Housings of glass-filled plastic, 8 mm wide, 10 mm deep and 4.8 mm high, arrive one at a time beside a track. Your part pushes each one across into it. Twelve pieces a year are needed.

Measure y from the track's centre line and z from the floor that the housings slide on. The housing waits centred on y 50 and must finish centred on y 0, within 0.2 mm. It slides in a way 8.2 mm wide and 5 mm high, whose guide block ends at y 66 and rises only to z 5, so that the way is open on top.

A guided air cylinder drives it with a 50 mm stroke and 101 N. Its tool plate, 30 mm wide and 18 mm high, faces the track at y 126 when drawn back, centred on the way and on z 9. It has two M3 threads, 7.5 mm deep, 9 mm either side of the middle.

With 50 mm of stroke, the tip has to start just behind the waiting housing. I put it at y 55.1, so it finishes at 5.1 and leaves the housing 0.1 mm short of centre.

The part is a plate, 30 x 8 x 16.5 mm, with a nose 62.9 mm long. When the cylinder is out, the plate stops at y 68, 2 mm short of the guide block. A plate more than 10 mm thick would hit it.

The nose is 7 x 4 mm, free by 0.6 mm at each side and 0.5 mm above and below. As a strut fixed at one end it would buckle only near 4.9 kN, against 101 N.

I mill it from O1, harden it, and grind the seat and the tip, because glass-filled plastic wears what it rubs on. A 2.8 mm radius on each side of the nose's root avoids a sharp corner there in the hardened steel. Across the top of the root a sharp corner might crack in the quench, so it has a 0.5 mm radius, which a cutter with rounded corners leaves. The cutter goes 0.1 mm into the plate, so that its radius runs out cleanly over those at the sides. That leaves the plate 7.9 mm thick above the nose, and M3 x 12 screws through it reach 4.1 mm into the cylinder's threads. Their heads stand 3 mm out of the plate, and pass 1.25 mm above the guide block.

The part in build123d (millimetres):

```python
"""Loader pusher.

The spans count y from the track's centre line, and z with the housings' floor at 89.
The solid's own origin is the middle of the plate's underside, at y 122 and z 0.5 of the brief; the nose points to -y.
"""

from collections import namedtuple
from build123d import *

UP = (0, 0, 1)
DOWN = (0, 0, -1)
RIGHT = (1, 0, 0)
BACK = (0, 1, 0)
FRONT = (0, -1, 0)
CAP = "ISO4762"
SUNK = "ISO10642"
Span = namedtuple("Span", "x0 x1 y0 y1 z0 z1")
Screws = namedtuple("Screws", "d length grip way seats kind", defaults=[CAP])
Guided = namedtuple("Guided", "bore stroke wide thick length rods pitch screw tool_pitch tool_screw")


def grid(xs, ys, zs):
    """Every point of the given coordinates; a single number stands for itself."""
    xs, ys, zs = (v if isinstance(v, (tuple, list)) else (v,) for v in (xs, ys, zs))
    return [(x, y, z) for x in xs for y in ys for z in zs]


def pair(spacing, middle=0):
    return (middle - spacing / 2, middle + spacing / 2)


def aim(point, way, across=None):
    """The place at point whose z lies along way and whose x lies along across."""
    way = Vector(way)
    return Plane(Vector(point), across or (RIGHT if abs(way.X) < 1e-6 else BACK if abs(way.Y) < 1e-6 else UP), way).location


def carried(screws, *places):
    """The same pattern at each of these places."""
    way = (places[0] * Pos(screws.way)).position - places[0].position
    return screws._replace(way=tuple(way), seats=[tuple((p * Pos(s)).position) for p in places for s in screws.seats])


def origin(span):
    """A piece's own origin: the middle of its underside."""
    return Pos((span.x0 + span.x1) / 2, (span.y0 + span.y1) / 2, span.z0)


CLEARANCE = {3: 3.4, 4: 4.5, 5: 5.5, 6: 6.6, 8: 9}
COUNTERBORE = {3: 6.2, 4: 7.8, 5: 9.5, 6: 11, 8: 14}
SUNK_HEAD = 2.24  # x d, ISO 10642
PLATE_FACE = 13
CYL_16X5 = Guided(16, 5, 32, 20, 45, ((0, 6), (7.5, 4)), 25, 4, 18, 3)
CYL_16X50 = CYL_16X5._replace(stroke=50, length=90)


def tool_screws(cyl, place, length, grip):
    return carried(Screws(cyl.tool_screw, length, grip, DOWN, grid(pair(cyl.tool_pitch), 0, PLATE_FACE + grip)), place)


LOAD_NEST = 1060
GROOVE = 5.1
FLOOR_Z = 89
ROOF_Z = 94
TAIL_WAY, TAIL_Z = 9, 91.5  # a cut within 9 of the track's centre line; this nose starts at y 55.1, so it loses nothing
TOOL_T = 8
NOSE_Z, NECK_R = (FLOOR_Z + 0.5, ROOF_Z - 0.5), 2.8
QUENCH_R, TOP_STEP = 0.5, 0.1  # the radius across the top of the nose's root, and how far its cutter goes into the plate
LOADER_POST = Span(*pair(34, LOAD_NEST), 167, 201, 0, 88)
LOADER_AT = aim((LOAD_NEST, 139, LOADER_POST.z1 + CYL_16X50.thick / 2), FRONT)
LOADER_TOOL = Span(*pair(30, LOAD_NEST), 118, 126, NOSE_Z[0], 106)
LOADER_NOSE = Span(*pair(7, LOAD_NEST), GROOVE + CYL_16X50.stroke, LOADER_TOOL.y0, *NOSE_Z)
ON = (Align.CENTER, Align.CENTER, Align.MIN)
CUT = Mode.SUBTRACT


def datum(span):
    """Lets a piece take the sizes of its unit while it is built round its own origin."""
    return Locations(origin(span).inverse())


def block(*spans, mode=Mode.ADD):
    for span in spans:
        with Locations(origin(span)):
            Box(span.x1 - span.x0, span.y1 - span.y0, span.z1 - span.z0, align=ON, mode=mode)


def rod(d, length, way, *points, mode=Mode.ADD):
    with Locations([aim(p, way) for p in points]):
        Cylinder(d / 2, length, align=ON, mode=mode)


def bore(d, depth, way, *points):
    rod(d, depth, way, *points, mode=CUT)


def countersink(mouth, d, way, *points):
    with Locations([aim(p, way) for p in points]):
        Cone(mouth / 2, d / 2, (mouth - d) / 2, align=ON, mode=CUT)


def clearance(*patterns, sink=50):
    """Through holes, sunk for the heads where these bear below the face."""
    for s in patterns:
        bore(CLEARANCE[s.d], s.grip, s.way, *s.seats)
        if s.kind == SUNK:
            countersink(SUNK_HEAD * s.d, CLEARANCE[s.d], s.way, *s.seats)
        elif sink:
            bore(COUNTERBORE[s.d], sink, -Vector(s.way), *s.seats)


def tail_way(span):
    block(span._replace(y0=-TAIL_WAY, y1=TAIL_WAY, z0=TAIL_Z), mode=CUT)


root = LOADER_TOOL
screws = tool_screws(CYL_16X50, LOADER_AT, 12, TOOL_T - TOP_STEP)
nose = LOADER_NOSE
stock = nose._replace(z1=nose.z1 + 1)  # the nose before its top is milled
top_way = Span(root.x0 - 1, root.x1 + 1, nose.y0 - 1, root.y0 + TOP_STEP, nose.z1, root.z1 + 1)

# What the cutter with rounded corners takes off above the nose
with BuildPart() as cutter:
    block(top_way)
    fillet(cutter.edges().filter_by(Axis.X).group_by(Axis.Z)[0].sort_by(Axis.Y)[-1], QUENCH_R)

with BuildPart() as p, datum(root):
    block(root, stock)
    neck = p.edges().filter_by(Axis.Z).filter_by(lambda edge: abs(edge.length - (stock.z1 - stock.z0)) < 0.01).group_by(Axis.Y)[-1]
    fillet(neck, NECK_R)
    add(cutter.part, mode=CUT)
    tail_way(nose)
    clearance(screws, sink=0)

result = p.part
```
